Background: a palm-sized toy robot has ankles that end in a sprung fork, and a foot clips into each.

Requirements, with the ankle's pivot as datum:
- The fork has two prongs with a 6.6 mm gap between them. Each has a hollow seat on the pivot line, and the pair grips an 8 mm sphere.
- The fork's floor is 6 mm above the pivot. The prongs end 4 mm below it and must stay off the ground when the leg is upright.
- The foot turns fore and aft through at least 100°, but must not roll over sideways in normal use.
- Forced sideways, it should slip out of the fork without jamming.
- The sole is flat, longer ahead of the ankle than behind.
- One shape serves left and right.
- Indoor toy, 0 to 40 °C, clipped in and out by hand.
- 50 a year.

A ball on a stem would let the foot roll sideways. I use a plate that nearly fills the fork: 5.8 mm thick in a 6.6 mm gap, with 0.4 mm of play to each unbent prong. An 8 mm ball sunk in the plate stands out 1.1 mm on each side, and these two domes sit in the seats as a hinge.

The sole lies 8.5 mm below the pivot, which keeps the prong tips 4.5 mm off the ground. It runs from 4.5 mm behind the pivot to about 20 mm ahead. The instep is a 16 mm arc that rises 4 mm above the pivot, 2 mm short of the fork's floor. Its edges are rounded to 1.2 mm, so that a foot forced sideways slides out.

It is printed in PETG on its sole. Above the sole's 0.4 mm chamfer the outline never widens, and the domes overhang their upright faces by less than 45°, so nothing needs support. The plate is symmetrical, so one shape fits both legs.

The part in CadQuery (millimetres):

```python
"""Foot. The sole faces +x and the toe points to +z."""

import cadquery as cq

BALL_D = 8
BALL_R = BALL_D / 2
GAP = 6.6  # with no ball in it
FOOT_PLAY = 0.4  # to each prong
FOOT_T, SOLE_EDGE = GAP - 2 * FOOT_PLAY, 0.4
SOLE = 8.5  # from the pivot
HEEL = 4.5  # behind the pivot
INSTEP_R, INSTEP_AT = 16, (12, 4.5)
INSTEP_EDGE = 1.2  # rounded, so that a foot that is rocked sideways slips out of its fork and doesn't jam in it

side = (
    cq.Sketch()
    .push([INSTEP_AT])
    .circle(INSTEP_R)
    .reset()
    .push([(SOLE - INSTEP_R, INSTEP_R - HEEL)])
    .rect(2 * INSTEP_R, 2 * INSTEP_R, mode="i")
    .reset()
)

foot = (
    cq.Workplane("XZ", origin=(0, FOOT_T / 2, 0))
    .placeSketch(side)
    .extrude(FOOT_T)
    .edges("%CIRCLE")
    .fillet(INSTEP_EDGE)
    .faces(">X")
    .edges()
    .chamfer(SOLE_EDGE)
)

# a dome stands out of each side
domes = (
    cq.Workplane("XZ", origin=(0, BALL_D, 0))
    .placeSketch(side)
    .extrude(2 * BALL_D)
    .intersect(cq.Workplane("XY").sphere(BALL_R))
)

result = foot.union(domes)
```
